- First gear of a small drive, on a motor shaft that meets a crown gear at 90°.
- Datum: the motor's front face, along the shaft.
- Shaft: 3.175 mm across, ends at 13.
- A mounting plate and the motor's pilot fill the first 3.5 mm.
- Crown gear: PA6, 33 teeth, module 0.8, 20°; its axis crosses at 23.5. Its teeth cover 8.3 to 10.5, cut for a 12-tooth pinion with a shift of +0.3.
- A spur on the crown gear comes as near as 17.6.
- 6,000 rpm; 20 mN m rated, 45 at stall.
- Greased, down to -30 °C.
- 8,000 a year, one in each motor drive.

At 6,000 rpm this is the fastest gear and the smallest, so it is of brass against the nylon crown: two unlike materials that run well with grease. Brass also bears a press fit, which a plastic pinion could lose as it creeps.

Its 12 teeth would be undercut without a shift; +0.3 just avoids that and gives a tip diameter of 11.7. Under the teeth 2.5 mm of metal remains around the bore.

It is 5.5 wide and sits from 7 to 12.5 on the shaft. That covers the crown's teeth with more than 1 mm to spare at each end, so its place on the shaft isn't critical.

The bore is reamed to 3.15, a press of 0.025 on the shaft, and needs no key or screw. The blank is turned and reamed in one chucking, then hobbed on that bore, so the teeth run true to it.

The model, in build123d:

```python
"""Pinion, along z from its rear face, which sits 7 ahead of the motor's front face."""

from math import acos, cos, degrees, pi, radians, sin, tan
from build123d import *

MODULE = 0.8
PRESSURE = 20
SHIFT = 0.3
HOB_BACKLASH = 0.06
PINION_TEETH = 12
PINION_W = 5.5


def polar(r, angle, centre=(0, 0)):
    return centre[0] + r * cos(radians(angle)), centre[1] + r * sin(radians(angle))


def spur_teeth(count, shift, backlash, z=0):
    """The outline of an involute gear, with a tooth on +x."""
    pitch, angle = MODULE * count / 2, radians(PRESSURE)
    base, root, tip = pitch * cos(angle), pitch + MODULE * (shift - 1.25), pitch + MODULE * (shift + 1)
    half = (MODULE * (pi / 2 + 2 * shift * tan(angle)) - backlash) / (2 * pitch) + tan(angle) - angle
    start = max(base, root)
    flank = [(r, degrees(half - tan(acos(base / r)) + acos(base / r))) for r in (start, (start + tip) / 2, tip)]
    foot, land, step = flank[0][1], flank[2][1], 360 / count
    with BuildSketch(Plane.XY.offset(z)) as outline:
        with BuildLine():
            for k in range(count):
                for side in (-1, 1):
                    ThreePointArc(*(polar(r, k * step + side * off) for r, off in flank))
                    if root < start:
                        Line(polar(root, k * step + side * foot), polar(start, k * step + side * foot))
                ThreePointArc(*(polar(tip, k * step + off) for off in (-land, 0, land)))
                ThreePointArc(*(polar(root, k * step + off) for off in (foot, step / 2, step - foot)))
        make_face()
    return outline.sketch


PINION_BORE = 3.15  # pressed on the motor's 3.175 shaft

with BuildPart() as pinion:
    extrude(spur_teeth(PINION_TEETH, SHIFT, HOB_BACKLASH), PINION_W)
    Hole(PINION_BORE / 2)

result = pinion.part
```
